Please design the finger knob for choosing a mowing programme on a robotic mower. It turns endlessly through 12 clicks, and each click is one sector of the knob.

It sits on an encoder shaft, 6 mm across, with a flat 1.5 mm from the axis. The shaft stands 8.1 mm above the deck, and its flat runs down to the deck's surface. A 0.5 mm film lies on the deck and must not be rubbed. A mark on that film begins 18.8 mm from the axis and must stay visible. When a sector's middle points at the mark, the flat faces 90 degrees clockwise from the mark, seen from above.

The knob is worked with wet fingers and stands in sun and rain. It should come off by hand for service. Volume: 30,000 a year.

ASA keeps its colour in the sun, and moulding gives grip and marks at no extra step.

At 35 mm across, the knob leaves the mark free. It is 9 mm high, with 48 fine flutes for wet fingers. Twelve shallow grooves in the top divide the sectors. They lie halfway between the clicks, so a whole sector faces the mark each time.

The D-shaped bore is 6.05 mm across, 0.05 over the shaft, and its flat lies 1.53 mm from the axis, 0.03 clear of the shaft's. Its first 1.2 mm is wider, to find the shaft. The bore is 7.1 mm deep and ends on the shaft's tip, which keeps the foot 1 mm above the deck and 0.5 mm above the film; the play lets the rim dip by 0.2 mm at most.

The knob holds without a screw and comes off by hand. A plain press fit wouldn't let it: with a bore 0.09 mm under the shaft, the closed hub is stretched by 1.5% and grips the shaft at about 14 MPa over some 95 mm²; at a friction of 0.2 that takes about 270 N to pull off. So the bore has play, and one crush rib opposite the flat, at the closed end, takes it up. The rib is 0.4 mm wide at its root, 0.2 mm high and 2.5 mm long, and pointed, so that it flattens easily. About 2 mm of it bears on the shaft and yields at 80 N or so; with friction at the rib and at the flat, the knob lets go at about 30 N.

Inside, the knob is hollow. The top is 1.8 mm thick and the rim about 2.2 mm. Only the hub is thicker, 2.5 mm behind the bore's flat, and may still sink the top a little there. A round hub would be 3.3 mm thick at that place; a flat on its outside, 4 mm from the axis, takes off the rest and leaves 0.85 mm beside the bore's wider mouth.

The part in build123d (millimetres):

```python
"""Dial. z = 0 is its foot, 1 mm above the deck; the mark on the film lies toward -x."""

import math
from build123d import *

DRAFT = 1
DIAL_D = 35
DIAL_H = 9
DIAL_FLUTES = 48
DIAL_TICKS = 12
DIAL_SHAFT, DIAL_FLAT = 6, 1.5


def slope(angle):
    return math.tan(math.radians(angle))


def polar(r, angle, x=0, y=0):
    return (x + r * math.cos(math.radians(angle)), y + r * math.sin(math.radians(angle)))


def placed(origin, spots):
    return [(origin[0] + x, origin[1] + y) for x, y in spots]


def turned(points, at=(0, 0)):
    """A solid of revolution about an upright axis, from its (r, z) section."""
    return Pos(*at) * Solid.revolve(Face(Wire.make_polygon([(r, 0, z) for r, z in points])), 360, Axis.Z)


def post(at, d, root, tip, draft=DRAFT):
    """A round boss or core pin: d across at its root, narrowing toward its tip."""
    return turned([(0, root), (d / 2, root), (d / 2 - abs(tip - root) * slope(draft), tip), (0, tip)], at)


def outline(points, r=0):
    face = Face(Wire.make_polygon(points))
    face = face if face.normal_at().Z > 0 else Face(Wire.make_polygon(points[::-1]))
    return face.fillet_2d(r, face.vertices()) if r else face


def oblong(at, length, width, r=0):
    return outline(placed(at, [(-length / 2, -width / 2), (length / 2, -width / 2), (length / 2, width / 2), (-length / 2, width / 2)]), r)


def grown(face, by):
    return Face(face.outer_wire().offset_2d(by, Kind.INTERSECTION)) if by else face


def drafted(face, root, tip, grow=0, draft=DRAFT):
    """The outline, grown by grow, extruded from root to tip with draft."""
    start = Pos(0, 0, root) * grown(face, grow)
    if not draft:
        return Solid.extrude(start, (0, 0, tip - root))
    upright = Solid.extrude_taper(start, (0, 0, abs(tip - root)), draft)
    return upright if tip > root else upright.mirror(Plane.XY.offset(root))


def bar(a, b, width, r=0):
    """The outline of a bar from a to b."""
    way = Vector(*b) - Vector(*a)
    return Pos((Vector(*a) + Vector(*b)) / 2) * Rot(0, 0, math.degrees(math.atan2(way.Y, way.X))) * oblong((0, 0), way.length, width, r)


def d_shape(d, flat, z0, z1, draft=0):
    """A round with one flat, toward +y."""
    return post((0, 0), d, z0, z1, draft) - drafted(oblong((0, flat + d), 2 * d, 2 * d), z0, z1, draft=-draft)


r, h, bore = DIAL_D / 2, DIAL_H, DIAL_SHAFT + 0.05
crush_rib = drafted(outline([(-0.3, -bore / 2 - 0.1), (0.3, -bore / 2 - 0.1), (0, 0.2 - bore / 2)]), 4.6, 8, draft=0)  # pointed, 0.2 high, opposite the flat at the bore's closed end
with BuildPart() as dial:
    add(turned([(0, h), (6, h), (6.5, h - 0.5), (r - 2.2, h - 0.5), (r - 2, h), (r - 0.8, h), (r - 0.2, h - 0.6), (r, 0), (r - 2.2, 0), (r - 2.4, h - 2.3), (4.9, h - 2.3), (4.8, 0), (0, 0)]))
    add([post(polar(r + 0.25, 360 * k / DIAL_FLUTES), 1.3, 0, h, -1.2) for k in range(DIAL_FLUTES)], mode=Mode.SUBTRACT)
    add([drafted(bar(polar(8, a), polar(r - 2.8, a), 0.6), h, h - 0.8, draft=0) for a in (360 * (k + 0.5) / DIAL_TICKS for k in range(DIAL_TICKS))], mode=Mode.SUBTRACT)
    add([post((0, 0), DIAL_SHAFT + 0.3, 0, 1.2, 2), d_shape(bore, DIAL_FLAT + 0.03, 0, 7.1) - crush_rib], mode=Mode.SUBTRACT)  # the flat sets the sectors to the encoder's code
    add(drafted(oblong((0, 5), 8, 2), 0, h - 2.3), mode=Mode.SUBTRACT)  # a flat on the hub's outside, which thins it behind the bore's flat

result = dial.part
```
